- Separates a cabinet's clean work space from its hood and carries the filter fan. Origin at the centre.
- Lies on four top rails whose inner edges are at ±550 mm. M5 threads in them at (±300, ±567) and (±567, ±300) may stray by 1 mm.
- The hood's flanges end at ±593 mm on all sides.
- Hollow 75 mm posts stand at the corners, from ±550 outward. Cables rise through them and must pass.
- Filter fan: 16 kg, flange 654 mm square, M5 at (±315, ±315), outlet 550 mm square facing down. It is replaced from above with no access beneath.
- Must not shed particles.
- 12 a year.

The loads are the fan and the sheet's own weight, and the fan's flange stiffens the middle. What bends is the 223 mm strip between flange and rail. A quarter of the fan's weight, 39 N, on one side of 2 mm sheet lowers it about 1.6 mm, even if the rail side is free to tilt. The sheet weighs another 14 kg between the rails. If all of that hung at the flange too, it would add 1.4 mm, so the fan sinks 3 mm at most. That is harmless, so plain flat DC01 is enough, laser cut and powder coated.

The sheet is 1,160 mm square. It overlaps each rail by 30 mm and stays 13 mm short of the hood's flanges. The corners are notched back to the posts' inner faces, which leaves the cable path open.

The central opening is 560 mm, so the sheet doesn't mask the fan's outlet. The fan's four fixings are 6.4 mm holes for self-clinching M5 nuts, because nobody can hold a loose nut from below. The eight rail holes are 7 mm to take up the frame's stray.

The model, in FreeCAD:

```python
"""Ceiling."""

import FreeCAD as App
import Part
from FreeCAD import Vector

HALF = 625  # centre to an outer face
POST = 75
POST_AT = HALF - POST / 2
HOOD_SCREW_X = 300
CEILING = 1160
CEILING_T = 2
CEILING_SCREW_IN = 58
FILTER_FAN = 600
FILTER_SCREW = 315
LOOSE = {5: 7, 6: 8, 8: 10, 10: 13}  # holes for screws that go into the weldment, whose places stray by 1
CLINCH = {4: (5.4, 7.9, 2), 5: (6.4, 8.7, 2), 6: (8.7, 11, 4)}  # self-clinching nuts: hole, body, height


def corners(x, y, about=(0, 0)):
    return [(about[0] + i * x, about[1] + j * y) for i in (-1, 1) for j in (-1, 1)]


def slab(w, h, z0, z1, r=0.0, at=(0, 0)):
    box = Part.makeBox(w, h, z1 - z0, Vector(at[0] - w / 2, at[1] - h / 2, z0))
    if r:
        upright = [e for e in box.Edges if abs(e.tangentAt(e.FirstParameter).z) > 0.9]
        box = box.makeFillet(r, upright)
    return box


def holes(d, z0, z1, at):
    return [Part.makeCylinder(d / 2, z1 - z0, Vector(x, y, z0)) for x, y in at]


sheet = slab(CEILING, CEILING, 0, CEILING_T)
cuts = [slab(POST, POST, 0, CEILING_T, 5, p) for p in corners(POST_AT, POST_AT)]  # cables come up the posts
cuts.append(slab(FILTER_FAN - 40, FILTER_FAN - 40, 0, CEILING_T, 10))
cuts += holes(CLINCH[5][0], 0, CEILING_T, corners(FILTER_SCREW, FILTER_SCREW))
cuts += holes(LOOSE[5], 0, CEILING_T, corners(HOOD_SCREW_X, HALF - CEILING_SCREW_IN) + corners(HALF - CEILING_SCREW_IN, HOOD_SCREW_X))

result = sheet.cut(cuts)
Part.show(result)
```
